Sixty times a year, a sealed machine box needs a rear end plate that holds its connectors and carries a removable reel of 11 kg, whose axis lies 245 mm behind it; a knock may press one of the reel's posts, 267 mm behind the plate, down with 200 N. With x to the left as seen from behind and y up from the box's middle, it covers x −95 to 107 and y ±125 and is held by M4 screws at x −70, 0 and 70, y ±119, over a foam gasket that needs 2 mm of room. It takes a 24 mm mains inlet at (−73, 76) with M3 screws at (−63.5, 88) and (−82.5, 64), a 22 mm switch at (−41, 76), 16 mm fuse holder and port at (−73, 48) and (−74, −84), a 20 mm port at (−44, −84), and a 16 mm docking socket with a flat at (48, −68); the reel's foot uses 14 mm threaded inserts at (−12, −70) and (−12, 36) and 6 mm pins at (70, −82) and (70, 38). Inside, an M4 screw at (−3, 84) holds the tag of the plate's earth wire.

The reel pulls at the plate with at most 11 kg × 9.81 × 0.245 m = 26 N m, and the knock adds 200 N × 0.267 m = 53 N m, while the connectors' nuts want a thin panel. I mill it from 12 mm 6061 and give each area its own thickness.

A recess 2 mm deep leaves a 2 mm rim along the top, the bottom and the edge at x 107. The rim seats metal to metal on the box, so the gasket is always pressed to the same height. Behind the connectors, pockets go down to 4 mm. The strip with the threaded inserts, and the places of both pins, keep 10 mm.

The docking socket's hole copies its flat with 0.1 mm of play, so the socket can't be fitted turned and the reel's plug meets it squarely. Pin holes and the earth thread are blind. The upright outer edge at x 107 has a 7 mm bevel. Powder coating finishes the outside. The inner face, the inlet's two M3 threads and the holes for the pins, the inserts and the docking socket are masked: the earth tag and the rim need bare metal, and a coat of about 0.08 mm would clog the threads and use up the fits.

The part in FreeCAD (millimetres):

```python
"""Rear cover. From the box's middle, x runs to the left as seen from behind and y up; z = 0 is the outer face, and z runs into the box."""

import math
import FreeCAD as App
import Part
from FreeCAD import Vector

BOTH = (1, -1)  # upper, lower
PITCH = {2: 0.4, 3: 0.5, 4: 0.7, 5: 0.8, 6: 1, 8: 1.25, 12: 1.75}
CLEAR = {2: 2.4, 3: 3.4, 4: 4.5, 5: 5.5, 6: 6.6, 8: 9}
SUNK_HEAD = 2.24  # ISO 10642, in diameters
TIGHT = 0.02
DRILL_POINT = 140
BOX_X = 107
BOX_Z = 125
BEVEL = 7
WALL_T = 12
PANEL_T = 12
COVER_T = 10
GASKET_RIM = 2
IN_X = BOX_X - WALL_T
EDGE_SCREW_Z = BOX_Z - 6
END_SCREWS_X = (-70, 0, 70)
REAR_EARTH = (-3, 84)
PANEL_SKIN = 4
BUTTON_HOLE = 22.3
INLET_AT = (-73, 76)
INLET_HOLE = 24
INLET_FIXING = (9.5, 12)
MAINS_SWITCH_AT = (-41, 76)
FUSE_AT = (-73, 48)
STOP_PORT_AT = (-74, -84)
PORT_HOLE = 16.2
NET_PORT_AT = (-44, -84)
NET_HOLE = 20.2
DOCK_AT = (48, -68)
DOCK_D = 16
DOCK_FLAT = 7
DOCK_PLAY = 0.1
HAND_SCREWS = [(-12, -70), (-12, 36)]
FOOT_NUT_D = 14
FOOT_PINS = [(70, -82), (70, 38)]
PZ = Vector(0, 0, 1)
NZ = Vector(0, 0, -1)


def on(z, spots):
    return [Vector(x, y, z) for x, y in spots]


def layer(x0, x1, y0, y1, z0, z1, radius=0):
    """A block from one height to another, with its upright edges rounded."""
    block = Part.makeBox(x1 - x0, y1 - y0, z1 - z0, Vector(x0, y0, z0))
    if radius:
        block = block.makeFillet(radius, [e for e in block.Edges if e.BoundBox.ZLength > 1])
    return block


def point_of(d):
    return d / 2 / math.tan(math.radians(DRILL_POINT / 2))


def plain(d, depth, spot, way=PZ):
    """The room of a hole that runs from spot along way."""
    return Part.makeCylinder(d / 2, depth, spot, way)


def blind(d, depth, spot, way=PZ):
    tip = Part.makeCone(d / 2, 0, point_of(d), spot + way * depth, way)
    return plain(d, depth, spot, way).fuse(tip)


def tapped(d, depth, spot, way=PZ):
    """A blind thread with its tap drill's run-out."""
    core, end = round(d - PITCH[d], 1), depth + 2.5 * PITCH[d]
    return plain(d, depth, spot, way).fuse(blind(core, end, spot, way))


def sunk(d, depth, spot, way=PZ):
    head = (SUNK_HEAD * d - CLEAR[d]) / 2
    cone = Part.makeCone(SUNK_HEAD * d / 2, CLEAR[d] / 2, head, spot, way)
    return cone.fuse(plain(CLEAR[d], depth - head, spot + way * head, way))


END_SCREWS = [(x, side * EDGE_SCREW_Z) for side in BOTH for x in END_SCREWS_X]


def dock_plan(play=0):
    """The docking socket's threaded body, whose flat sets its angle."""
    radius, flat, corner = DOCK_D / 2 + play, DOCK_FLAT + play, 3.2 + play
    x = corner - flat
    turn = math.acos(x / (radius - corner))
    y = (radius - corner) * math.sin(turn)
    body = Part.Circle(Vector(0, 0, 0), PZ, radius)
    upper = Part.Circle(Vector(x, y, 0), PZ, corner)
    lower = Part.Circle(Vector(x, -y, 0), PZ, corner)
    return Part.Face(Part.Wire([
        Part.ArcOfCircle(body, -turn, turn).toShape(),
        Part.ArcOfCircle(upper, turn, math.pi).toShape(),
        Part.LineSegment(Vector(-flat, y, 0), Vector(-flat, -y, 0)).toShape(),
        Part.ArcOfCircle(lower, math.pi, 2 * math.pi - turn).toShape(),
    ]))


INLET_SCREWS = [(INLET_AT[0] + side * INLET_FIXING[0], INLET_AT[1] + side * INLET_FIXING[1]) for side in BOTH]

cover = layer(-IN_X, BOX_X, -BOX_Z, BOX_Z, 0, PANEL_T)
cover = cover.makeChamfer(BEVEL, [e for e in cover.Edges if e.CenterOfMass.x > BOX_X - 0.1 and e.CenterOfMass.z < 0.1])

gasket_bed = layer(-BOX_X - 10 + GASKET_RIM, BOX_X - GASKET_RIM, GASKET_RIM - BOX_Z, BOX_Z - GASKET_RIM, COVER_T, PANEL_T, 3.5)
cover = cover.cut(gasket_bed)

for pocket in ((-88, -24, -108, 108), (20, 88, -74, 28), (2, 88, 48, 108)):
    cover = cover.cut(layer(*pocket, PANEL_SKIN, COVER_T, 7))

x, y = DOCK_AT
cover = cover.cut(layer(x - 14, x + 14, y - 14, y + 14, PANEL_SKIN, COVER_T, 7))
cover = cover.cut(dock_plan(DOCK_PLAY).extrude(PZ * COVER_T).translated(Vector(x, y, 0)))

holes = [plain(INLET_HOLE, COVER_T, spot) for spot in on(0, [INLET_AT])]
holes += [plain(BUTTON_HOLE, COVER_T, spot) for spot in on(0, [MAINS_SWITCH_AT])]
holes += [plain(3, PANEL_SKIN, spot) for spot in on(0, INLET_SCREWS)]
holes += [plain(PORT_HOLE, COVER_T, spot) for spot in on(0, [STOP_PORT_AT, FUSE_AT])]
holes += [plain(NET_HOLE, COVER_T, spot) for spot in on(0, [NET_PORT_AT])]
holes += [plain(FOOT_NUT_D, COVER_T, spot) for spot in on(0, HAND_SCREWS)]
holes += [tapped(4, 6.5, spot, NZ) for spot in on(COVER_T, [REAR_EARTH])]
holes += [blind(6 - TIGHT, 7, spot) for spot in on(0, FOOT_PINS)]
holes += [sunk(4, COVER_T, spot) for spot in on(0, END_SCREWS)]
for hole in holes:
    cover = cover.cut(hole)

result = cover.removeSplitter()
Part.show(result)
```
